A spill basin is joined to a hot plate by this seal, which keeps water and ethanol out of the electrics beneath at up to 110 °C. It lies on a ledge 3.5 mm wide round the plate, 82 x 68 mm outside with R6 corners and 75 x 61 mm inside with R2.5. The basin's floor comes down to 2 mm above the ledge and covers its outer 3 mm, but only four M3 screws, into fixed posts at (±45.5, ±24) mm from the plate's centre, press this moulded floor down, so the seal must not bow it between them; 3,000 a year.

Few screws and a plastic floor call for a seal that closes under little force, so it is closed-cell silicone sponge. The silicone stands 110 °C, and closed cells do not soak up the spill as an open foam would.

The sheet is 3 mm thick and squeezed to 2. A third of its height takes up unevenness in the moulded floor, and the screws close on firm seats elsewhere, so the squeeze is set by the gap and not by how hard they are turned.

The ring fills the ledge: 82 x 68 mm outside and 75 x 61 mm inside, 3.5 mm wide. The raised plate inside it keeps it in place while the basin is lowered on.

It is cut in one piece on a steel-rule die. Strips would waste less sheet but put four joints in the path of the liquid.

The model, in build123d:

```python
"""Tray gasket. Seals the tray's floor to the plate's ledge."""

from build123d import *

plate_size = (82, 68, 6)
ledge_w = 3.5
gasket_t = 3
CUT = Mode.SUBTRACT


def pad(size, z0, z1, draft=0, at=(0, 0), on=Plane.XY, mode=Mode.ADD):
    """A rounded rectangle (length, width, radius), extruded from z0 to z1."""
    with BuildSketch(on.offset(z0)) as sketch:
        with Locations(at):
            RectangleRounded(*size)
    extrude(sketch.sketch, z1 - z0, taper=draft, mode=mode)


def grown(size, by):
    return size[0] + 2 * by, size[1] + 2 * by, size[2] + by


contact_size = grown(plate_size, -ledge_w)

with BuildPart() as gasket:
    pad(plate_size, 0, gasket_t)
    pad(contact_size, 0, gasket_t, mode=CUT)

result = gasket.part
```
